A quiet wheel is needed between a steel worm and a spring brake, for a living-room actuator. Datum: on the screw's axis, straight under the worm; plus is toward the brake.

The right-handed worm has two starts, module 1.5, lead angle 15.5°, and crosses 22 mm above. The ratio is 10.5:1. The wheel sits loose on a 14 mm shaft between a shim at -7.8 and the brake's driver at +8.7, and must never jam there when warm.

It drives that brake from inside. Between +8.7 and +24.7, on each side of the shaft, a free sector runs from 43° to 137°, between a hub 18 mm across and a coil of 27 mm inside diameter. A spring tang bounds one end of each sector, the driver's wing the other. The wheel must push either, in both directions, with up to 2.2 N m.

Noise and grease point to acetal. I mould the blank with its claws and hob the teeth on its bore afterwards, so the slanted teeth run true.

The ratio asks for 21 teeth. On a pitch circle of 32.7 mm they carry 2 x 2.2 N m / 32.7 mm = 135 N over a width of 11 mm. The tips are stubbed to 35.1 mm, which keeps the moulded rim thin; behind it, a 3 mm web joins the hub.

Two claws, 15.8 mm long, reach into the sectors between radii of 9.3 and 12.9 mm. Each leaves 10° to tang and wing, so the spring can settle before the next contact. One claw pushes the wing with about 200 N, some 8 MPa on the flat left between its rounded corners. Their ends are chamfered to find the tangs.

The body is 16.1 mm long in a gap of 16.5, so warmth never clamps it.

The model, in CadQuery:

```python
"""Worm wheel."""

from math import acos, asin, cos, degrees, pi, radians, sin, tan
import cadquery as cq

DRAFT = 0.5
LEAD_IN, ROOT_R = 0.5, 0.8
POD_AF = 68
POD_R = POD_AF / 2 / cos(radians(30))
MOTOR_X = POD_R
MODULE = 1.5
TEETH = 21
HELIX = 15.5
PRESSURE = 20
BACKLASH = 0.05
WHEEL_D = MODULE * TEETH / cos(radians(HELIX))
WHEEL_TIP_D = WHEEL_D + 1.6 * MODULE  # stub teeth keep the moulded rim thin
WHEEL_W, WHEEL_WEB, WHEEL_RIM_D, WHEEL_HUB_D, WHEEL_BORE, WHEEL_COLLAR_D = 11, 3, 24.4, 18.6, 14.15, 28
BRAKE_X, BRAKE_L, BRAKE_FLOAT = 48, 16, 0.1  # the spring's room, from the wheel's collar to the dog's flange
WHEEL_END_PLAY, CLAW_LEAD_IN = 0.4, 0.3  # the wheel stays free between shim and dog when it is warm
BRAKE_PLAY = 10  # from wing to tang, from tang to claw, and from claw to wing
DOG_D = 25.8
DOG_WING = 24
SPRING_WIRE = 1.5
TANG_TIP_R = WHEEL_HUB_D / 2
TANG_HALF = degrees(asin(SPRING_WIRE / 2 / TANG_TIP_R))
TANG_AT = DOG_WING + BRAKE_PLAY + TANG_HALF
CLAW_FROM = TANG_AT + TANG_HALF + BRAKE_PLAY
BEARING_X = 20
BEARING_W = 10
SHIM_T = 1.5
SCREW_SHOULDER = BEARING_X + BEARING_W + SHIM_T


def sector(r0, r1, a0, a1):
    """A piece of a ring about the origin, between two angles."""
    piece = cq.Sketch()
    for r in (r0, r1):
        piece = piece.arc((0, 0), r, a0, a1 - a0)
    for a in (radians(a0), radians(a1)):
        piece = piece.segment((r0 * cos(a), r0 * sin(a)), (r1 * cos(a), r1 * sin(a)))
    return piece.assemble()


def wheel_blank():
    """The wheel as moulded, about Z; z = 0 lies under the worm. It turns freely on the screw, and drives it by two claws.
    They are drawn 10 degrees on from the middle of their sectors, where one meets the wing and the other a tang."""
    back, nose = SCREW_SHOULDER + WHEEL_END_PLAY - BRAKE_FLOAT - MOTOR_X, BRAKE_X - BRAKE_FLOAT - MOTOR_X
    hub, rim, bore, collar, tip = WHEEL_HUB_D / 2, WHEEL_RIM_D / 2, WHEEL_BORE / 2, WHEEL_COLLAR_D / 2, WHEEL_TIP_D / 2
    web = nose - WHEEL_WEB
    blank = (
        cq.Workplane("XZ")
        .polyline([(bore, 0), (bore + 0.09, nose - LEAD_IN), (bore + 0.6, nose), (collar - 0.1, nose),
                   (collar, WHEEL_W / 2), (tip, WHEEL_W / 2), (tip - 0.12, -WHEEL_W / 2),
                   (rim + 0.2, -WHEEL_W / 2), (rim, web), (hub, web), (hub - 0.2, back), (bore + 0.09, back)])
        .close()
        .revolve(360, (0, 0), (0, 1))
        .edges("%CIRCLE")
        .filter(lambda e: abs(e.Center().z - web) < 0.01)
        .fillet(ROOT_R)
    )
    outline = sector(hub, DOG_D / 2, CLAW_FROM, 180 - CLAW_FROM).vertices().fillet(1)
    claw = (
        cq.Workplane("XY", origin=(0, 0, nose))
        .placeSketch(outline)
        .extrude(BRAKE_L - 2 * BRAKE_FLOAT, taper=DRAFT)
        .faces(">Z")
        .edges()
        .chamfer(CLAW_LEAD_IN)
    )
    for angle in (BRAKE_PLAY, BRAKE_PLAY + 180):
        blank = blank.union(claw.rotate((0, 0, 0), (0, 0, 1), angle))
    return blank


pitch_r = WHEEL_D / 2
transverse = tan(radians(PRESSURE)) / cos(radians(HELIX))
base_r = pitch_r / (1 + transverse ** 2) ** 0.5
root_r, out_r = pitch_r - 1.25 * MODULE, WHEEL_TIP_D / 2 + 0.2
twist = degrees((WHEEL_W + 2) * tan(radians(HELIX)) / pitch_r)


def flank(r, side):
    involute = lambda radius: tan(a := acos(min(1, base_r / radius))) - a
    angle = pi / 2 / TEETH + BACKLASH / WHEEL_D + involute(r) - involute(pitch_r)
    return r * cos(angle), side * r * sin(angle)


radii = [root_r + (out_r - root_r) * k / 8 for k in range(9)]
gap = (
    cq.Workplane("XY", origin=(0, 0, -WHEEL_W / 2 - 1))
    .transformed(rotate=(0, 0, -twist / 2))
    .spline([flank(r, 1) for r in radii])
    .lineTo(*flank(radii[-1], -1))
    .spline([flank(r, -1) for r in radii[-2::-1]], includeCurrent=True)
    .close()
    .twistExtrude(WHEEL_W + 2, twist)
)
gaps = cq.Workplane("XY").polarArray(0, 180 / TEETH, 360, TEETH).eachpoint(gap.val())

result = wheel_blank().cut(gaps)
```
